- Body of a fanless 1.8 kW servo motor: holds the stator, sheds about 85 W of winding heat and carries the connector base.
- Datum: front end, on the axis; z rearward, y up. The rear housing's face is at z = 120.
- Both end neighbours have a 161.9 mm spigot, 5.5 long, with an O-ring. Their M10 bolts reach in up to 16.5 at R91, at 30° and every 90°. Dowels of 4 mm: front (40, 83), rear (49.5, 80).
- Steel stator, 160.25 across when cold, at z = 22 to 82, enters from the rear. Heating to 180 °C is allowed; it runs at up to 100 °C.
- On top at y = 90: M3 at x ±17.45, z 66.55 and 101.45, and at x ±16, z 110.5; M4 earth at x −13, z 75.5. Leads rise between z 80 and 112.
- M12 heads, 18 across, stand at R100 on the diagonals.
- Stay within a 180 mm square.
- Torque 65 N·m. 10,000 a year.

Heat, straight sides and a constant section between two flat ends point to an extrusion in 6063-T6, sawn, bored and tapped. Three sides carry eleven fins each, 2.4 mm thick at 7.5 mm pitch. The top stays flat for the connector base.

The tube is 170 mm across, so the wall round the stator is 5 mm. I bore the seat to 160 mm, 0.25 mm under the stator. At 180 °C the bore opens by about 0.6 mm and the stator drops in. At 100 °C there is still 0.1 mm of grip. At room temperature the wall's hoop stress is at most 0.25 / 160 x 69,000 = 108 MPa. A 158 mm bore in front leaves the shoulder that stops the stator at z = 22.

The M10 holes sit in blocks at least 17 mm wide beside the diagonals, which leaves the corners open for the M12 heads. Each end has a 162 mm recess, 6.5 mm deep, with a lead-in for the O-ring. One opening, 26 mm wide and narrowing to 14 mm, lets the leads out; its edge is chamfered.

CAD program (build123d, mm):

```python
"""Frame. z = 0 is its front end; a size that ends in _AT counts from the motor's mounting face, 20 mm ahead of that."""

from functools import cache
from math import cos, radians, sin, tan
from build123d import *

HALF = 90  # half the 180 mm square: the top and the bottom lie this far from the axis
LEAD_IN = 0.5
PITCH = {2: 0.4, 3: 0.5, 4: 0.7, 6: 1, 10: 1.5, 12: 1.75}
TAP_DRILL = {2: 1.6, 3: 2.5, 4: 3.3, 6: 5, 10: 8.5, 12: 10.2}
DRILL_POINT = 140
BOLT_R = 91
BOLT_ANGLE = 30
FRONT_DOWEL, REAR_DOWEL = (40, 83), (49.5, 80)
DOWEL_SEAT = 8.5
DOWEL_REAM = 3.98
FRAME_AT, FRAME_L, TUBE_R = 20, 120, 85
STRIP_X, GROOVE_X, BLOCK_X, BOSS_FROM, SIDE_X = 28, 32.5, 54, 37, 88.5
FIN_PITCH, FIN_T, SHELF_T, FIN_ROWS = 7.5, 2.4, 3, range(-6, 5)
RIB_PITCH, RIB_DEPTH = 1.7, 0.5
TOP_RIBS, SHELF_RIBS, BOSS_RIBS = 9, 12, 9
STATOR_D, STATOR_STOP_D = 160, 158
SPIGOT_D = 162
SPIGOT_L = 5.5
OPENING_W, OPENING_AT, SLOT_W, SLOT_END_AT, OPENING_CORNER = 26, (100, 125), 14, 132, 6
EARTH_X = -13
EARTH_AT = 95.5
STACK_AT = 42
POWER = dict(flange=44.5, t=2.8, holes=34.9, hole=3.7, shell=38.1, mouth=33.4, high=20.6, barrel=31.8, back=11, pin=3.6)  # MS3102A24-10P
POWER_AT = 104
FOOT_SCREW = (16, 26.5)


def polar(r, angle):
    return (r * cos(radians(angle)), r * sin(radians(angle)))


def square(pitch, y=0):
    return [(i * pitch / 2, y + j * pitch / 2) for i, j in ((1, 1), (-1, 1), (-1, -1), (1, -1))]


SIDES = ((0, SIDE_X), (180, SIDE_X), (270, HALF))  # the finned sides, right, left and bottom, and how far they reach
BOLTS = [polar(BOLT_R, BOLT_ANGLE + 90 * k) for k in range(4)]
FOOT_SCREWS = [(i * FOOT_SCREW[0], -FOOT_SCREW[1]) for i in (1, -1)]
BOLT_TAP = (10, 20)
BASE_TAP = (3, 7)
EARTH_TAP = (4, 7.8)


def half_section(points):
    """A closed (radius, z) outline, to be revolved about Z."""
    with BuildSketch(Plane.XZ) as section:
        Polygon(*points, align=None)
    return section.sketch


def drill_depth(d, depth):
    return depth + 1.6 * PITCH[d]


@cache
def drilled_hole(d, depth):
    """A blind hole with the drill's point, from z = 0 downward."""
    with BuildPart() as hole:
        revolve(half_section([(0, 0), (d / 2, 0), (d / 2, -depth), (0, -depth - d / 2 / tan(radians(DRILL_POINT / 2)))]), Axis.Z)
    return hole.part


@cache
def tapped_hole(d, depth):
    with BuildPart() as hole:
        add(drilled_hole(TAP_DRILL[d], drill_depth(d, depth)))
        Cylinder(d / 2, depth, align=(Align.CENTER, Align.CENTER, Align.MAX))
    return hole.part


def from_rear(points, z):
    return Locations(*[Pos(x, y, z) for x, y in points])


def from_front(points, z):
    return Locations(*[Pos(x, y, z) * Rot(180, 0, 0) for x, y in points])


def from_top(points, y):
    """Places on a face that looks up; the points are (x, z)."""
    return Locations(*[Pos(x, y, z) * Rot(-90, 0, 0) for x, z in points])


def fluting(count):
    """A row of round flutes along +x, in a face at y = 0 that looks up; round ribs stand between them."""
    quarter, mid = RIB_PITCH / 4, -RIB_DEPTH / 2 - 0.05
    with BuildSketch() as flutes:
        with BuildLine():
            for k in range(2 * count - 1):
                x = 2 * k * quarter
                ThreePointArc((x, mid), (x + quarter, mid + (RIB_DEPTH if k % 2 else -RIB_DEPTH) / 2), (x + 2 * quarter, mid))
            Polyline((x + 2 * quarter, mid), (x + 3 * quarter, -mid), (-quarter, -mid), (0, mid))
        make_face()
    return flutes.sketch


def finned_side(reach):
    """The right side: fins between a bolt boss above and a shelf below."""
    corner = (Align.MIN, Align.MIN)
    with BuildSketch() as side:
        with Locations(*[(reach - 15, k * FIN_PITCH) for k in FIN_ROWS]):
            SlotOverall(30, FIN_T)
        with Locations((BLOCK_X, BOSS_FROM)):
            RectangleRounded(reach - BLOCK_X, BLOCK_X - BOSS_FROM, LEAD_IN, align=corner)
        with Locations((BLOCK_X, -BLOCK_X)):
            RectangleRounded(reach - BLOCK_X, SHELF_T, LEAD_IN, align=corner)
        with Locations((reach - (SHELF_RIBS + 0.3) * RIB_PITCH, BLOCK_X), Location((reach - 0.8 * RIB_PITCH, -BLOCK_X), 180)):
            add(fluting(SHELF_RIBS), mode=Mode.SUBTRACT)
        with Locations(Location((reach, BLOCK_X - 0.75 * RIB_PITCH), -90)):
            add(fluting(BOSS_RIBS), mode=Mode.SUBTRACT)
    return side.sketch


@cache
def frame_section():
    with BuildSketch() as section:
        with Locations(((GROOVE_X + BLOCK_X) / 2, HALF - 15)):
            RectangleRounded(BLOCK_X - GROOVE_X, 30, LEAD_IN)
        with Locations((GROOVE_X + 0.75 * RIB_PITCH, HALF)):
            add(fluting(TOP_RIBS), mode=Mode.SUBTRACT)
        mirror(about=Plane.YZ)
        with Locations((0, HALF - 10)):
            RectangleRounded(2 * STRIP_X, 20, LEAD_IN)
        Circle(TUBE_R)
        for angle, reach in SIDES:
            add(finned_side(reach), rotation=angle)
    return section.sketch


def frame_bore():
    """From the rear end to the front end: spigot recess, stator seat, stop, spigot recess."""
    recess, deep, stop = SPIGOT_D / 2, SPIGOT_L + 1, STACK_AT - FRAME_AT
    return [(recess + LEAD_IN, FRAME_L), (recess, FRAME_L - 2 * LEAD_IN), (recess, FRAME_L - deep), (STATOR_D / 2 + LEAD_IN, FRAME_L - deep),
            (STATOR_D / 2, FRAME_L - deep - 2 * LEAD_IN), (STATOR_D / 2, stop), (STATOR_STOP_D / 2, stop), (STATOR_STOP_D / 2, deep),
            (recess, deep), (recess, 2 * LEAD_IN), (recess + LEAD_IN, 0)]


BASE_SCREWS = [(x, POWER_AT - FRAME_AT - y) for x, y in (*square(POWER["holes"]), *FOOT_SCREWS)]
EARTH_SCREW = [(EARTH_X, EARTH_AT - FRAME_AT)]

front, rear = (at - FRAME_AT for at in OPENING_AT)
with BuildPart() as frame:
    extrude(frame_section(), amount=FRAME_L)
    revolve(half_section([(0, FRAME_L), *frame_bore(), (0, 0)]), Axis.Z, mode=Mode.SUBTRACT)
    with from_front(BOLTS, 0):
        add(tapped_hole(*BOLT_TAP), mode=Mode.SUBTRACT)
    with from_rear(BOLTS, FRAME_L):
        add(tapped_hole(*BOLT_TAP), mode=Mode.SUBTRACT)
    with from_front([FRONT_DOWEL], 0):
        add(drilled_hole(DOWEL_REAM, DOWEL_SEAT), mode=Mode.SUBTRACT)
    with from_rear([REAR_DOWEL], FRAME_L):
        add(drilled_hole(DOWEL_REAM, DOWEL_SEAT), mode=Mode.SUBTRACT)
    with BuildSketch(Plane.XZ.offset(-HALF)):  # way for the leads
        with Locations((0, (front + rear) / 2)):
            RectangleRounded(OPENING_W, rear - front, OPENING_CORNER)
        with Locations((0, SLOT_END_AT - FRAME_AT)):
            RectangleRounded(SLOT_W, 20, OPENING_CORNER, align=(Align.CENTER, Align.MAX))
    extrude(amount=20, mode=Mode.SUBTRACT)
    strip = frame.faces().filter_by(Axis.Y).group_by(Axis.Y)[-1].sort_by(SortBy.AREA)[-1]
    chamfer(strip.inner_wires()[0].edges(), LEAD_IN)
    with from_top(BASE_SCREWS, HALF):
        add(tapped_hole(*BASE_TAP), mode=Mode.SUBTRACT)
    with from_top(EARTH_SCREW, HALF):
        add(tapped_hole(*EARTH_TAP), mode=Mode.SUBTRACT)

result = frame.part
```
